A small teaching robot is built from two round circuit boards, one above the other. This post holds them apart at four places; 20,000 are needed a year.

- Facing surfaces of the boards: 39 mm apart.
- Both boards are 1.6 mm thick with a 3.2 mm hole on the post's axis.
- Above, an M3 x 6 screw comes down through the upper board. It is undone at every change of cells.
- Below, an M3 nut 4.5 mm long closes against the lower board. Nothing may stick out under the nut.
- The lower board's edge is 3.5 mm from the axis; stay inside it.
- Load: the robot is lifted by its upper board, with up to 12 N on one post.
- Dry indoor use.

Twenty thousand slender posts with a thread at each end suit a bar lathe, so this is turned from brass hexagon bar, which cuts freely and gives a spanner its grip. At 4.7 mm across flats the corners reach 2.7 mm from the axis, inside the 3.5 mm limit, and 0.85 mm of wall is left round an M3 thread.

The body is 39 mm long. The M3 stud below is 6 mm long: 1.6 mm for the board and 4.4 mm in the nut, ending 0.1 mm short of the nut's face. A relief 1 mm wide and 2.3 mm across lets the shoulder sit flat, and it lies within the board's thickness, so the nut meets full thread. At the relief, 12 N on 4.2 mm² is about 3 MPa.

The upper screw enters 4.4 mm. The thread is 6.5 mm deep and the drilling 9 mm, so the screw never bottoms. The hexagon's corners are chamfered at both ends.

The model, in FreeCAD:

```python
"""Deck standoff."""

import math
import FreeCAD as App
import Part
from FreeCAD import Vector

STANDOFF_L = 39
STANDOFF_AF = 4.7
STUD_L, RELIEF_D, RELIEF_W, TAP_DEPTH, DRILL_DEPTH = 6, 2.3, 1, 6.5, 9
STANDOFF_CHAMFER = 0.4


def hexagon_post(af, length):
    """Hexagon bar from z = 0 with its corners chamfered at both ends."""
    corner = af / math.sqrt(3)
    points = [Vector(corner * math.cos(math.radians(60 * i)), corner * math.sin(math.radians(60 * i)), 0)
              for i in range(6)]
    bar = Part.Face(Part.makePolygon(points + points[:1])).extrude(Vector(0, 0, length))

    end_r = af / 2 - 0.05
    rise = 2 * STANDOFF_CHAMFER
    bottom = Part.makeCone(end_r, end_r + rise, rise)
    middle = Part.makeCylinder(end_r + rise, length - 2 * rise, Vector(0, 0, rise))
    top = Part.makeCone(end_r + rise, end_r, rise, Vector(0, 0, length - rise))
    envelope = bottom.multiFuse([middle, top])
    return bar.common(envelope).removeSplitter()


standoff = hexagon_post(STANDOFF_AF, STANDOFF_L)

# M3 stud with its relief
tip = Part.makeCone(1.5 - STANDOFF_CHAMFER, 1.5, STANDOFF_CHAMFER, Vector(0, 0, -STUD_L))
thread = Part.makeCylinder(1.5, STUD_L - STANDOFF_CHAMFER - RELIEF_W, Vector(0, 0, STANDOFF_CHAMFER - STUD_L))
relief = Part.makeCylinder(RELIEF_D / 2, RELIEF_W, Vector(0, 0, -RELIEF_W))
standoff = standoff.multiFuse([tip, thread, relief]).removeSplitter()

# M3 tapped hole
tap = Part.makeCylinder(1.5, TAP_DEPTH, Vector(0, 0, STANDOFF_L - TAP_DEPTH))
drill = Part.makeCylinder(1.25, DRILL_DEPTH, Vector(0, 0, STANDOFF_L - DRILL_DEPTH))
standoff = standoff.cut(tap).cut(drill)

result = standoff.removeSplitter()
Part.show(result)
```
